- Caps a lift body and holds its ball screw's fixed bearings. Datum: screw axis, body's top end.
- Body: 56 mm wide, back 28 behind the axis; M4 threads at ±24, 2 ahead and 22 behind; 3 mm dowels at ±24, 15 behind, standing 4.5 mm up.
- A sensor strip adds 8 mm on the right; two leads rise from it, about 8 behind the axis, to a flange socket (11.6 mm body, M3 screws 19 apart) on the head's right side.
- Cover strip, 45 × 3 mm, 17.5 ahead, standing 3 mm up.
- Two bearings, 22 mm outside, 7 wide, and a 0.5 mm shim.
- Above: the motor's neck, centred on the bearings' bore, screws at ±17, ±14.
- Below: buffer with M3 stud, 15 to the right.
- M4 earth point behind.
- Thrust: 2100 N either way. 100 a year.

Bearings and motor must share one axis, so a single 22 mm bore, cut from above, takes both the bearings and the neck's spigot. The head is milled from 6061-T6 plate, that side first.

- Height 24 mm: a 3 mm lip, 14 of bearings, 0.5 of shim and 6.5 for the spigot, which clamps the outer rings.
- Downward thrust rests on the lip: 2100 / (π × 22 × 3) = 10 MPa in shear. Upward thrust goes through the neck's four M4 screws into the head, 525 N each, and through four more into the body. Of these the front two, only 2 mm ahead of the axis, take most: 2100 × 22 / 24 / 2 = 960 N each, which is well below the 4000 N or so that an M4 of class 8.8 clamps with.
- The outline, 65 × 49 mm, covers body, sensor strip and cover.
- The cover's groove is 3.6 mm deep and 0.3 mm wider than the strip's thickness, so the strip is held but not squeezed.
- The dowel holes are reamed to 3.03 mm, as two tight pairs 48 mm apart would jam.
- A slot in the underside leads the sensor wires up into the socket's bore, so they never show outside.

The part in FreeCAD (millimetres):

```python
"""Lift head."""

import FreeCAD as App
import Part
from FreeCAD import Vector

RIGHT = Vector(1, 0, 0)
BACK = Vector(0, 1, 0)
DOWN = Vector(0, 0, -1)
UP = Vector(0, 0, 1)


def both(size):
    return (-size, size)


def grid(us, vs):
    return [(u, v) for u in us for v in vs]


METRIC = {
    3: {"pitch": 0.5, "clear": 3.4, "bore": 6.5, "sink": 3.3},
    4: {"pitch": 0.7, "clear": 4.5, "bore": 7.5, "sink": 4.4},
}
LEAD_IN = 0.5  # chamfer of seats, pilots and shaft ends
SLIP = 0.03  # what a spigot is smaller than its bore, and a pair of dowels than the holes that go over them
LIFT_SCREW_FIXED_OUTER = 22
LIFT_SCREW_LIP = 3
LIFT_BUFFER_STUD = 3
PIN_IN_END = 4.5
LIFT_W = 56
LIFT_WALL = 8
LIFT_BACK = 28
LIFT_FRONT = -21
LIFT_WALL_X = (LIFT_W - LIFT_WALL) / 2
LIFT_END_SCREWS = grid(both(LIFT_WALL_X), (-2, 22))
LIFT_END_DOWELS = grid(both(LIFT_WALL_X), [15])
LIFT_BUFFER_AT = [(15, 0)]
STRIP_T = 8
LIFT_END_X = (-29, LIFT_W / 2 + STRIP_T)
SHIELD_W, SHIELD_T, SHIELD_Y, SHIELD_TUCK = 45, 3, -17.5, 3
SHIELD_PLAY, SHIELD_SLACK = 0.3, 0.6  # in its grooves: in thickness, and in width and length
HEAD_H = 24
HEAD_SOCKET = (10, 14)
HEAD_LEAD, HEAD_LEAD_D, HEAD_LEAD_DEEP = (26.5, 8), 6.5, 5
NECK_BORE = 18
TIE_SCREWS = grid(both(17), both(14))
OUTLET_BORE = 12
OUTLET_SCREWS = both(9.5)
OUTLET_TAP = 6
HEAD_EARTH = [(-13, 12)]
EARTH_TAP = 8


def spots(way, at, pattern=((0, 0),)):
    """Places on a face that looks toward way, each with the direction out of the face.
    u and v are the two other axes, in the order x, y, z."""
    if way.x:
        return [(Vector(at, u, v), way) for u, v in pattern]
    if way.y:
        return [(Vector(u, at, v), way) for u, v in pattern]
    return [(Vector(u, v, at), way) for u, v in pattern]


def shifted(pattern, u=0, v=0):
    return [(a + u, b + v) for a, b in pattern]


def slab(xs, ys, zs):
    return Part.makeBox(xs[1] - xs[0], ys[1] - ys[0], zs[1] - zs[0], Vector(xs[0], ys[0], zs[0]))


def drill(part, places, d, deep):
    for point, way in places:
        part = part.cut(Part.makeCylinder(d / 2, deep, point, way * -1))
    return part


def tap(part, places, size, deep):
    """A blind thread, with the core hole three pitches deeper."""
    pitch = METRIC[size]["pitch"]
    part = drill(part, places, size - pitch, deep + 3 * pitch)
    return drill(part, places, size, deep)


def ream(part, places, d, deep):
    """A blind dowel hole, H7, with room for the reamer's end."""
    part = drill(part, places, d - 0.2, deep + 1)
    return drill(part, places, d, deep)


def counterbore(part, places, size, through):
    part = drill(part, places, METRIC[size]["clear"], through)
    return drill(part, places, METRIC[size]["bore"], METRIC[size]["sink"])


def cone(part, places, d, deep):
    for point, way in places:
        part = part.cut(Part.makeCone(d / 2, d / 2 - deep, deep, point, way * -1))
    return part


def seat(part, places, d, deep):
    """A bore, H7, with its lead-in."""
    part = drill(part, places, d, deep)
    return cone(part, places, d + 2 * LEAD_IN, LEAD_IN)


def slot(x, y, centers, width, height):
    """A slot along x that stands on z = 0, with the distance between its end centres."""
    a, r = centers / 2, width / 2
    p1, p2 = Vector(x - a, y - r, 0), Vector(x + a, y - r, 0)
    p3, p4 = Vector(x + a, y + r, 0), Vector(x - a, y + r, 0)
    wire = Part.Wire([
        Part.LineSegment(p1, p2).toShape(),
        Part.Arc(p2, Vector(x + a + r, y, 0), p3).toShape(),
        Part.LineSegment(p3, p4).toShape(),
        Part.Arc(p4, Vector(x - a - r, y, 0), p1).toShape(),
    ])
    return Part.Face(wire).extrude(Vector(0, 0, height))


def cover_slot():
    """The groove in the underside that holds the cover strip's upper end."""
    width = SHIELD_T + SHIELD_PLAY
    return slot(0, SHIELD_Y, SHIELD_W + SHIELD_SLACK - width, width, SHIELD_TUCK + SHIELD_SLACK)


head = slab(LIFT_END_X, (LIFT_FRONT, LIFT_BACK), (0, HEAD_H))
head = head.makeChamfer(2, [e for e in head.Edges if e.BoundBox.ZLength > HEAD_H / 2])
head = head.cut(cover_slot())
head = seat(head, spots(UP, HEAD_H), LIFT_SCREW_FIXED_OUTER, HEAD_H - LIFT_SCREW_LIP)
head = drill(head, spots(DOWN, 0), NECK_BORE, LIFT_SCREW_LIP)
head = counterbore(head, spots(UP, HEAD_H, LIFT_END_SCREWS), 4, HEAD_H)
head = ream(head, spots(DOWN, 0, LIFT_END_DOWELS), 3 + SLIP, PIN_IN_END)
head = tap(head, spots(UP, HEAD_H, TIE_SCREWS), 4, 12)
head = tap(head, spots(BACK, LIFT_BACK, HEAD_EARTH), 4, EARTH_TAP)
head = tap(head, spots(DOWN, 0, LIFT_BUFFER_AT), LIFT_BUFFER_STUD, 7.5)
# the sensor leads come from the strip's duct to the socket
head = head.cut(slot(HEAD_LEAD[0] + 2, HEAD_LEAD[1], 4, HEAD_LEAD_D + 1, HEAD_LEAD_DEEP))
head = drill(head, spots(DOWN, 0, [HEAD_LEAD]), HEAD_LEAD_D, HEAD_SOCKET[1])
head = drill(head, spots(RIGHT, LIFT_END_X[1], [HEAD_SOCKET]), OUTLET_BORE, 13.5)
head = tap(head, spots(RIGHT, LIFT_END_X[1], shifted(grid(OUTLET_SCREWS, [0]), *HEAD_SOCKET)), 3, OUTLET_TAP)

result = head
Part.show(result)
```
